Design the sheet for a servo motor's stator. The finished stack is 56 mm long, and 112 sheets go into each motor, so we need 2.24 million a year.

From the shaft's axis outward: the rotor is 46.5 mm across, has ten poles and runs at 3,000 rpm. Twelve coils of 39 turns, 0.75 mm wire, are wound in place, one on each tooth, by a needle that needs a lane 2.2 mm wide in every slot. Slot insulation is 0.25 mm thick. The stack sits in an aluminium housing with a bore of 80 mm (0/-0.02), which reaches 110 °C and must still hold it against 8.78 N m. A 3 mm pin comes straight down through the housing, 10.4 mm beside the vertical centre line, with its tip 37 mm above the axis. The stacking jig also needs something to line the sheets up by.

Ten poles at 3,000 rpm make 250 Hz in the iron, so I use thin electrical steel: M400-50A at 0.5 mm, stamped from strip with bonding varnish.

The bore is 47.5, which gives a 0.5 mm gap. Teeth are 6.5 wide and slots end 35.4 out along the tooth. That leaves about 100 mm² a slot; two coil sides fill a third of it with copper, and the needle has its lane. The 2.6 mm mouth lets the needle in. Once ground, the yoke is 3.4 mm at its thinnest, behind the slots.

The stack's outside is 80.10 mm, ground after stacking, since loose sheets never line up that well. So the sheet is stamped at 80.40 mm, 0.15 more all round (`stock=0.15`). Stamped at 80.10, it would leave nothing to grind, and a stack that came out only 0.02 under size could lose its grip when hot. Aluminium outgrows steel by 0.08 mm over 90 °C, so a fit of 0.09 to 0.13 is still tight when hot.

Four notches, 3.2 wide, lie behind teeth, where the yoke is deepest. They guide the jig's bars, and one takes the pin.

CAD program (FreeCAD, mm):

```python
"""Stator lamination."""

import math
import FreeCAD as App
import Part
from FreeCAD import Vector

FRAME = 86
STATOR_PRESS = 0.1
STATOR_PIN = (10.4, 83)
STATOR_PIN_L = 6
TEETH = 12
SHEET = 0.5
STATOR_D, STATOR_BORE, TOOTH_W, SLOT_MOUTH = 80, 47.5, 6.5, 2.6
TIP_AT, YOKE_AT, SLOT_R = 25, 35.4, 0.8  # along a tooth's centre line
STACK_NOTCH_W, STACK_NOTCHES = 3.2, 4

ORIGIN, Z = Vector(0, 0, 0), Vector(0, 0, 1)


def polar(radius, angle):
    return radius * math.cos(math.radians(angle)), radius * math.sin(math.radians(angle))


def turned(point, angle):
    c, s = polar(1, angle)
    return point[0] * c - point[1] * s, point[0] * s + point[1] * c


def upright_edges(shape):
    return [e for e in shape.Edges if abs(e.CenterOfMass.z - SHEET / 2) < 0.01]


def around(shape, count):
    return [shape.rotated(ORIGIN, Z, i * 360 / count) for i in range(count)]


HALF_SLOT = 180 / TEETH


def slot_cutter(mouth_from=STATOR_BORE / 2 - 1.5):
    """One slot and its mouth, centred on x."""
    edge = (TIP_AT, TOOTH_W / 2), (YOKE_AT, TOOTH_W / 2)
    tip, root = (turned(p, -HALF_SLOT) for p in edge)
    slope = math.tan(math.radians(HALF_SLOT))
    side = [(mouth_from, -SLOT_MOUTH / 2), (tip[0] + (-tip[1] - SLOT_MOUTH / 2) * slope, -SLOT_MOUTH / 2), tip, root]
    points = side + [(YOKE_AT / math.cos(math.radians(HALF_SLOT)), 0)] + [(x, -y) for x, y in reversed(side)]
    outline = Part.makePolygon([Vector(x, y, 0) for x, y in points + points[:1]])
    slot = Part.Face(outline).extrude(Vector(0, 0, SHEET))
    corners = [e for e in upright_edges(slot)
               if abs(e.CenterOfMass.y) > SLOT_MOUTH or abs(e.CenterOfMass.y) < 0.01]
    return slot.makeFillet(SLOT_R, corners)


def stator_sheet(stock=0):
    # turned so that the cylinder's seam falls in a stacking notch
    sheet = Part.makeCylinder((STATOR_D + STATOR_PRESS) / 2 + stock, SHEET).rotated(ORIGIN, Z, 75)
    sheet = sheet.cut(Part.makeCylinder(STATOR_BORE / 2, SHEET))
    # behind a tooth: for the stacking jig's bars, and the pin that keys the stack
    notch = Part.makeBox(STACK_NOTCH_W, STATOR_PIN_L, SHEET,
                         Vector(STATOR_PIN[0] - STACK_NOTCH_W / 2, FRAME / 2 - STATOR_PIN_L - 0.1, 0))
    notch = notch.makeFillet(0.3, upright_edges(notch))
    return sheet.cut(around(slot_cutter(), TEETH) + around(notch, STACK_NOTCHES))


result = stator_sheet(stock=0.15)  # as stamped: the stack is ground to STATOR_D + STATOR_PRESS
Part.show(result)
```
